A spring clamp's moving jaw hangs on two of these rods, which guide it over 30 mm and pass the pull of a coil spring to it: 10 N each in normal use, 20 N fully open. Measured from the end face of the clamp's body, the jaw's face travels from 0 to 30 mm outward and takes the rod in a 2.9 mm hole 8 mm deep; inward, the rod passes a 2 mm wall with a 3.3 mm bore, then a 5.4 mm bore with the spring, which widens to 6.4 mm from 29.15 mm on and is closed at 61.7 mm. The spring must bear on the rod's inner end, the step at 29.15 mm must stop the jaw at its widest, and the grip, 16 mm above the rods, bends them; two are needed a year.

I take 3 mm bright 303 bar, which machines easily and slides without plating. Fully open, each rod is bent by 20 N x 16 mm = 320 N mm, which gives 320 / 2.65 = 121 MPa, well below yield.

The inner end needs a shoulder that passes the 6.4 mm bore but not the 5.4 mm one. A retaining clip of 6 mm does both jobs: the spring pushes on it, and the step stops it. It snaps into a groove 2.3 mm in diameter and 0.65 mm wide, 1.2 mm from the end.

The length follows from the widest position: 8 mm in the jaw, 30 mm open and 29.15 mm to the step make 67.15 mm. Groove and tail add 1.85 mm, so the rod is 69 mm. Closed, its tail reaches 61 mm inward and clears the end of the bore by 0.7 mm. Both ends are chamfered. A plain outer end would be only 0.1 mm over the jaw's 2.9 mm hole, a grip that eases as the jaw's plastic creeps, so a straight knurl of 0.5 mm pitch is rolled there. It is 6.5 mm long, stops 0.5 mm short of the rod's end and measures 3.15 mm over its ridges, give or take 0.05 mm. That is 0.2 to 0.3 mm over the hole, in which it bites, and at least 0.1 mm under the 3.3 mm bore, which it passes when the rod is put in. It starts 1 mm inside the hole, so only plain rod slides in that bore.

The part in build123d (millimetres):

```python
"""Guide rod. z = 0 is its inner end, and z runs outward to the jaw, which holds its knurl."""

from build123d import *

UP = (Align.CENTER, Align.CENTER, Align.MIN)
CUT = Mode.SUBTRACT
rod_d = 3
rod_len = 69
rod_groove_d = 2.3
rod_groove_w = 0.65
rod_tail = 1.2
knurl_d = 3.15  # over the ridges, 3.1 to 3.2: bites in the jaw's 2.9 hole, passes the body's 3.3 bore
knurl_count = 19  # 0.5 pitch
knurl_len = 6.5
knurl_end = 0.5  # from the rod's end, clear of the chamfer
knurl_h = (knurl_d - rod_d) / 2


def level(z):
    return Plane.XY.offset(z)


with BuildPart() as rod:
    Cylinder(rod_d / 2, rod_len, align=UP)
    chamfer(rod.edges().filter_by(GeomType.CIRCLE), 0.3)
    with BuildSketch(level(rod_tail)):
        Circle(rod_d)
        Circle(rod_groove_d / 2, mode=CUT)
    extrude(amount=rod_groove_w, mode=CUT)
    # Ridges of the straight knurl; the shallow furrows rolled between them are not drawn
    with BuildSketch(level(rod_len - knurl_end - knurl_len)):
        with PolarLocations(rod_d / 2, knurl_count):
            Polygon((-0.1, -0.1 - knurl_h), (knurl_h, 0), (-0.1, 0.1 + knurl_h), align=None)
    extrude(amount=knurl_len)

result = rod.part
```
